- Covers the back of the foil heater on a thermal cycler's lid platen, so that leads lying above do not touch the foil, and slows the loss of heat into the lid.
- Each platen takes two, one on either side of a shaft that crosses over its middle: 8,000 a year.
- Datum: centre of the heater's upper face, x along the shaft.
- Heater: 110 x 69 mm, up to 110 °C.
- Posts through the heater at x ±27, y ±18, 10.4 to 10.6 mm thick. They are the only thing to hold on to.
- On one side of the shaft only: a thermal cut-out, 20 x 8 x 4 mm at y 26.5, and a sensor, 10 x 4 x 1.5 mm at y 19.5, both at x 0 and stuck to the heater. The heater's own two leads join it on the same side, at x ±11, y 19.
- Shaft: 10 mm thick, axis 12.6 mm up. The platen moves up to 5.8 mm toward it.

Silicone rubber stands 110 °C for good and can be stamped from sheet with a steel-rule die, the cheapest tool for a flat outline.

At 3 mm it keeps the leads off the foil. As insulation it is modest: 0.003 / 0.2 = 0.015 m²K/W, added to about 0.1 for still air, cuts the loss through the covered area by roughly an eighth.

A single sheet across the heater would strike the shaft. Its top would rise to 3 + 5.8 = 8.8 mm, and the shaft's underside is at 7.6 mm. So each piece starts 7 mm from the middle, 2 mm beyond the shaft's side, and runs to 34 mm, over the heater's full length of 110 mm.

Two 10.2 mm holes stretch over the thicker posts and grip them, so no glue is needed. A window of 26 x 14 mm leaves cut-out, sensor and the ends of the heater's leads on the bare heater. Both pieces have it, though only one side needs it, so one die and one stock item serve for both.

The model, in CadQuery:

```python
"""Insulation. One half; origin at the centre of the heater's upper face, on which it lies."""

import cadquery as cq

PITCH = 9
POSTS = [(x, 2 * PITCH) for x in (-3 * PITCH, 3 * PITCH)]

window = (
    cq.Workplane("XY", origin=(0, 24, 0))
    .rect(26, 14)
    .extrude(3)
    .edges("|Z")
    .fillet(2)
)
posts = cq.Workplane("XY").pushPoints(POSTS).circle(10.2 / 2).extrude(3)

sheet = (
    cq.Workplane("XY", origin=(0, 20.5, 0))
    .rect(110, 27)
    .extrude(3)
    .edges("|Z")
    .fillet(3)
    .cut(window)
    .cut(posts)
)

result = sheet
```
